- Needed: a stopper for the floor of a resin well in a pH electrode's head. Liquid resin mustn't run past it into the room below, which later holds KCl solution.
- Datum: the well's floor, on the electrode's axis.
- Well: 10.6 mm across at the floor, widening upwards by 1 degree a side.
- A 5 mm glass tube rises through a 5.4 mm hole in the floor and ends 4.5 mm above it.
- A 0.5 mm silver wire rises through a 1 mm hole, 2.7 mm to the right of the axis and 3 mm behind it. It ends 12.5 mm above the floor.
- The resin is poured to 8.5 mm above the floor and must also grip the outside of the glass tube.
- The stopper is pushed down by hand over tube and wire, and stays in for good.
- Yearly need: 3,000.

The gaps round tube and wire are 0.2 and 0.25 mm, enough for thin resin to run through. A soft disc that is squeezed on all three sealing faces shuts them before pouring. I make it of silicone, which withstands KCl solution, and press it in a mould parted at the disc's top face, so no flash crosses a sealing face.

The bore is 4.7 mm on the 5 mm tube, a squeeze of 0.15 mm a side. The rim is 10.9 mm, which leaves about 0.12 mm a side in the widening well. The wire's hole is 0.35 mm.

The lower half tapers: at the bottom the bore is 5.5 mm and the rim 10.1 mm. Both therefore start with clearance, and the disc centres itself before it grips.

It is 2 mm thick. The glass tube stands 4.5 mm above the floor, so 2.5 mm of it stays bare for the resin to bond to. A 4.5 mm disc would leave none.

CAD program (CadQuery, mm):

```python
"""Bung."""

import cadquery as cq

TUBE_D = 5
WIRE_D = 0.5
TUBE_R = TUBE_D / 2
LOOP_R = 3
LOOP_LEAD = 1.7
WIRE_BEND = 1
REFERENCE_AT = (LOOP_LEAD + WIRE_BEND, LOOP_R)
WELL_D = 10.6
BUNG_T, BUNG_SQUEEZE = 2, 0.15  # rubber that shuts the well's floor round tube and wire before the resin is poured

bore, rim, lead_in = TUBE_R - BUNG_SQUEEZE, WELL_D / 2 + BUNG_SQUEEZE, 0.4
wire_hole = cq.Workplane("XY").center(*REFERENCE_AT).circle((WIRE_D - BUNG_SQUEEZE) / 2).extrude(BUNG_T)
bung = (
    cq.Workplane("XZ")
    .polyline([(bore + lead_in, 0), (rim - lead_in, 0), (rim, BUNG_T / 2), (rim, BUNG_T), (bore, BUNG_T), (bore, BUNG_T / 2)])
    .close()
    .revolve(360, (0, 0, 0), (0, 1, 0))
    .cut(wire_hole)
)

result = bung
```
